We need the upright post of a laboratory compactor, whose hammer slides on a round shaft in front of it. Heights count from the post's lower end.

A foot plate of 120 x 200 mm carries it, and a cover closes the top. Two shaft holders, 90 mm wide and 40 mm high, sit flat on its front, lower edges at 282 and 1,059 mm. Each has two 9 mm screw holes on the centre line, 10 and 30 mm above its lower edge, and two 6 mm dowel holes 21 mm either side at mid-height. A shelf joins the front at 262 mm, and a 40 mm bar the back from 1,002 mm up.

Guide pads, 20 mm across and 100.3 mm apart, run on both flanks, centred 26 mm behind the front, from 375 to 1,012 mm.

A 500 N sideways push at the top may bend it 0.5 mm. Damp room; 40 a year.

The post has to be stiff, flat in front for the shaft holders, and smooth on its flanks for the pads. A hollow section gives the stiffness as it comes from the mill, but its front and flanks are not true enough without milling. I saw it from 100 x 120 x 8 mm S235 and zinc plate it against the damp.

At exactly 100 mm the width would leave the pads 0.15 mm of play a side. But EN 10210 lets width and flatness be 1% out: left as rolled, the post could be 0.7 mm too wide for the pads, or leave them loose, and the holders could rock on a crowned front. So I mill it, after welding and before plating: both flanks to 97 mm across, from the front edge to 40 mm behind it and from 360 to 1,030 mm up, and the two holder seats flat in the same setting, 1 mm deep and 2 mm past the holders above and below. I ask the pads' designer to pack them 1.5 mm further in each, to stand 97.3 mm apart, which keeps their play. I ask the holders' designer to make those 1 mm deeper, so that the shaft stays in its place. Sideways, the section bends 500 x 1,107³ / (3 x 210,000 x 4.61 million) = 0.23 mm, under half of what is allowed. Milled flanks make it 0.25 mm, which is still half.

Under the milled seats, the 8 mm wall gives the M8 holder screws 7 mm of thread, tapped straight into the front. But EN 10210 also lets the wall be 10% thin, which leaves 7.2 - 1 = 6.2 mm, less than the 6.8 mm of an M8 nut. It still holds: at 22 mm² of sheared thread per mm, S235 strips at about 6.2 x 22 x 0.6 x 360 = 29,000 N, and an M8 screw tightened to 25 N m pulls about 17,000 N. Reamed 6 mm holes take the dowels. The corners are rounded to 12 mm, and the pads' tracks start 16 mm behind the front, so they run on flat metal.

The length is 1,107 mm, 8 mm above the upper holder. Both sawn ends are broken 0.3 mm.

The model, in CadQuery:

```python
"""Column."""

import cadquery as cq

SIDES = (-1, 1)
BREAK = 0.3  # edge break: cut in the program, or brushed by hand on sheets and sawn ends that are too long for the tumbler
BASE_T = 20
COLUMN_W, COLUMN_D, COLUMN_WALL, COLUMN_R = 100, 120, 8, 12  # EN 10210 hollow section
COLUMN_TOP = 1145
FOOT_T = 18
COLUMN_Z = BASE_T + FOOT_T
SADDLE_H = 40
SADDLE_ZS = (320, 1097)
SADDLE_DOWEL_X = 21
SADDLE_SCREW_ZS = (10, 30)
# Milled after welding and before plating, in one setting: the mill's section is not true enough for pads and saddles
TRACK_W, TRACK_D, TRACK_ZS = 97, 40, (360, 1030)  # width across the pads' tracks, their reach behind the front, and their ends
SADDLE_SEAT_CUT, SADDLE_SEAT_OVER = 1, 2  # depth of the saddles' seats, and how far they run past the saddles
SADDLE_SEAT_Y = SADDLE_SEAT_CUT - COLUMN_D / 2

SCREW_HOLES = [(0, z + rise - COLUMN_Z) for z in SADDLE_ZS for rise in SADDLE_SCREW_ZS]
DOWEL_HOLES = [(s * SADDLE_DOWEL_X, z + SADDLE_H / 2 - COLUMN_Z) for z in SADDLE_ZS for s in SIDES]

d, length = COLUMN_D / 2, COLUMN_TOP - COLUMN_Z

bore = (
    cq.Workplane("XY")
    .rect(COLUMN_W - 2 * COLUMN_WALL, COLUMN_D - 2 * COLUMN_WALL)
    .extrude(length)
    .edges("|Z")
    .fillet(COLUMN_R - COLUMN_WALL)
)
column = (
    cq.Workplane("XY")
    .rect(COLUMN_W, COLUMN_D)
    .extrude(length)
    .edges("|Z")
    .fillet(COLUMN_R)
    .faces("<Z or >Z")
    .edges()
    .chamfer(BREAK)
    .cut(bore)
)

tracks = (
    cq.Workplane("XY", origin=(0, 0, TRACK_ZS[0]))
    .pushPoints([(s * (TRACK_W + COLUMN_W) / 2, -d) for s in SIDES])
    .rect(COLUMN_W, 2 * TRACK_D)
    .extrude(TRACK_ZS[1] - TRACK_ZS[0])
)
column = column.cut(tracks)

for z in SADDLE_ZS:
    seat = cq.Workplane("XY", origin=(0, -d, z - COLUMN_Z - SADDLE_SEAT_OVER)).box(
        2 * COLUMN_W, 2 * SADDLE_SEAT_CUT, SADDLE_H + 2 * SADDLE_SEAT_OVER, centered=(True, True, False)
    )
    column = column.cut(seat)

# M8 screw holes and 6 mm dowel holes, through the front wall
for points, diameter in ((SCREW_HOLES, 8), (DOWEL_HOLES, 6)):
    holes = (
        cq.Workplane("XZ", origin=(0, SADDLE_SEAT_Y, 0))
        .pushPoints(points)
        .circle(diameter / 2)
        .extrude(-(COLUMN_WALL + 3))
    )
    column = column.cut(holes)

result = column
```
